- The signal connector of a servo motor's encoder: seven contacts in a plastic body, 5 V and 0.1 A.
- Datum: the underside, z = 0, resting on a 0.9 mm wide ledge in the motor's cover.
- Cover: pocket 9.8 × 7.2 mm, widened to 12.2 mm over the middle 3.9 mm, and 3 mm deep. The joint must be watertight to IP67.
- Plug: slides over a shroud of 9.6 × 7 mm, 5 mm high above the cover, and enters it 6 mm deep. It must fit one way only, by two bevelled corners on the +y side.
- Contacts: supplied pins, 0.8 mm thick, 0.6 mm at the contact, with a 1.2 mm collar; four at y = -1 and three at y = 0.7, 2 mm apart in each row. Tips at z = 6.6; tails 1.6 mm below the datum, for soldered wires.
- They must withstand hand plugging.
- 50,000 motors a year, one each.

Seven pins 2 mm apart need an insulating body that holds them in line through soldering and plugging. PBT-GF30 V0 is moulded directly round them.

- The floor is 2 mm thick. Each pin's 0.4 mm collar lies in the middle of it, so plastic above and below takes the plugging force.
- The lower 3 mm fills the cover's pocket with 0.1 mm a side for epoxy, which both holds and seals the body. Two ears, 11.4 mm across, fit the pocket's wider middle. Were they alike, the body could also be glued in back to front, with its bevelled corners away from the shaft end, so the ear at -x is 3.7 mm wide and the one at +x only 2.7 mm. The cover's designer is asked to narrow the recess at +x from 3.9 to 2.9 mm: the wide ear is then 0.8 mm too wide to enter it. Until the cover has that, the body still fits both ways. The 0.4 mm beyond each ear gives room for glue and for the mark left by the gate.
- The shroud wall is 0.86 mm thick at its foot and 0.78 mm at the top, and rises to z = 8, so the pins end 1.4 mm below its rim and are guarded when unplugged.
- Two inside corners have 1 mm bevels, which admit the plug one way only.
- All walls are drafted 0.5°, and the mould parts at the underside.

The part in CadQuery (millimetres):

```python
"""Encoder receptacle. z = 0 is the underside, on the ledge in the cover; +y is toward the shaft end."""

import cadquery as cq

DRAFT = 0.5
SIGNAL_SHROUD, SHROUD_WALL, SHROUD_PIT = (9.6, 7, 5), 0.85, (0.7, 0.4)
SIGNAL_BODY_H = 3
SIGNAL_FLOOR = 2
SIGNAL_EARS = (11.4, 3.7, 2.7)  # across both, then the width at -x and at +x: unequal, to key the body in the cover
SIGNAL_PINS = [(x, -1) for x in (3, 1, -1, -3)] + [(x, 0.7) for x in (2, 0, -2)]
SIGNAL_PIN = dict(wire=0.8, tip=0.6, collar=1.2, grip=SIGNAL_FLOOR, length=6.6, tail=1.6)
COLLAR_T = 0.4  # each pin's collar is moulded in


def signal_outline():
    outline = cq.Sketch().rect(SIGNAL_SHROUD[0], SIGNAL_SHROUD[1]).vertices().fillet(0.4).reset()
    for ear, side in zip(SIGNAL_EARS[1:], (-1, 1)):
        outline = outline.push([(side * SIGNAL_EARS[0] / 4, 0)]).rect(SIGNAL_EARS[0] / 2, ear).reset()
    return outline.clean()


def pin_section(wire, tip, collar, grip, length, tail):
    """A contact pin: the solder tail below z = 0, the collar in the middle of the receptacle's floor, the contact above."""
    r, low, high = wire / 2, (grip - COLLAR_T) / 2, (grip + COLLAR_T) / 2
    return [(0, -tail), (r, -tail), (r, low), (collar / 2, low), (collar / 2, high), (r, high), (tip / 2, grip), (tip / 2, length - tip / 2), (tip / 4, length), (0, length)]


def make_signal_pin():
    return cq.Workplane("XZ").polyline(pin_section(**SIGNAL_PIN)).close().revolve(360, (0, 0, 0), (0, 1, 0))


width, depth, height = SIGNAL_SHROUD
inside = (width / 2 - SHROUD_WALL, depth / 2 - SHROUD_WALL)

body = cq.Workplane("XY").placeSketch(signal_outline()).extrude(SIGNAL_BODY_H, taper=DRAFT)
shroud = (
    cq.Workplane("XY", origin=(0, 0, SIGNAL_BODY_H))
    .placeSketch(cq.Sketch().rect(width - 0.06, depth - 0.06).vertices().fillet(0.37))
    .extrude(height, taper=DRAFT)
)

keyed = [(inside[0], -inside[1]), (inside[0], inside[1] - 1), (inside[0] - 1, inside[1])]  # two bevelled corners key the plug
corners = keyed + [(-x, y) for x, y in reversed(keyed)]
mouth = cq.Sketch().polygon(corners + corners[:1]).vertices("<Y").fillet(0.2)

top = cq.Workplane("XY", origin=(0, 0, SIGNAL_BODY_H + height))
receptacle = (
    body.union(shroud)
    .cut(top.placeSketch(mouth).extrude(-(SIGNAL_BODY_H + height - SIGNAL_FLOOR), taper=DRAFT))
    .cut(
        top.pushPoints([(side * inside[0], inside[1]) for side in (-1, 1)])
        .circle(SHROUD_PIT[0] / 2)
        .extrude(-SHROUD_PIT[1])
    )
)

signal_pin = make_signal_pin()
for x, y in SIGNAL_PINS:
    receptacle = receptacle.cut(signal_pin.translate((x, y, 0)))

result = receptacle
```
